One of the dummy instruments on our spacecraft model is a particle sensor with a fan-shaped view: a half disc standing on edge, with an entrance slit round its rim. It does nothing but look right. At our scale it is 62 mm long and 18 thick, white.

It sits on a flat plastic panel. A skin 1 mm thick covers the panel and has a window of 18.5 × 62.5 mm for the sensor's foot. For the packing case it must stay within 45 mm of the panel. Visitors can reach it: reckon with 20 N sideways at its outermost point. The hall is dry and warm. We need five a year.

At five a year a curved dummy like this is best printed in resin and painted; the face to be bonded stays bare.

The half disc has a radius of 31 mm, and its centre is raised 3.5 mm on a straight foot. The first millimetre of that foot fills the window, which locates the sensor and hides the glue line; the rest lifts the curve clear of the skin. It stands 34.5 mm out in all. A push of 20 N there loads the bond with 20 × 34.5 / 3,348 mm³ = 0.2 MPa, so glue alone is enough.

The slit is 3 mm wide and 2 deep, and stops 6 mm above the panel so that the foot stays whole. A 1 mm chamfer breaks the curved edges. The body is solid, with no hollow to trap liquid resin.

CAD program (FreeCAD, mm):

```python
"""Fan sensor. A half drum on edge, with the entrance slit round its rim."""

import math

import FreeCAD as App
import Part
from FreeCAD import Vector

FAN_SIZE = (18, 62)
FAN_CENTRE = 3.5

thick, radius = FAN_SIZE[0], FAN_SIZE[1] / 2

x = -thick / 2
base = Part.makePolygon([
    Vector(x, -radius, FAN_CENTRE),
    Vector(x, -radius, 0),
    Vector(x, radius, 0),
    Vector(x, radius, FAN_CENTRE),
])
rim = Part.Arc(
    Vector(x, radius, FAN_CENTRE),
    Vector(x, 0, FAN_CENTRE + radius),
    Vector(x, -radius, FAN_CENTRE),
).toShape()
sensor = Part.Face(Part.Wire(base.Edges + [rim])).extrude(Vector(thick, 0, 0))
sensor = sensor.makeChamfer(1, [e for e in sensor.Edges if isinstance(e.Curve, Part.Circle)])

# The slit runs round the rim and stops 6 above the base
x, z = -1.5, 12 / 2
outer, inner = radius + 1, radius - 2
y_outer = math.sqrt(outer**2 - (z - FAN_CENTRE)**2)
y_inner = math.sqrt(inner**2 - (z - FAN_CENTRE)**2)
slit = Part.Wire([
    Part.Arc(
        Vector(x, y_outer, z), Vector(x, 0, FAN_CENTRE + outer), Vector(x, -y_outer, z)
    ).toShape(),
    Part.LineSegment(Vector(x, -y_outer, z), Vector(x, -y_inner, z)).toShape(),
    Part.Arc(
        Vector(x, -y_inner, z), Vector(x, 0, FAN_CENTRE + inner), Vector(x, y_inner, z)
    ).toShape(),
    Part.LineSegment(Vector(x, y_inner, z), Vector(x, y_outer, z)).toShape(),
])
sensor = sensor.cut(Part.Face(slit).extrude(Vector(2 * 1.5, 0, 0)))

result = sensor.removeSplitter()
Part.show(result)
```
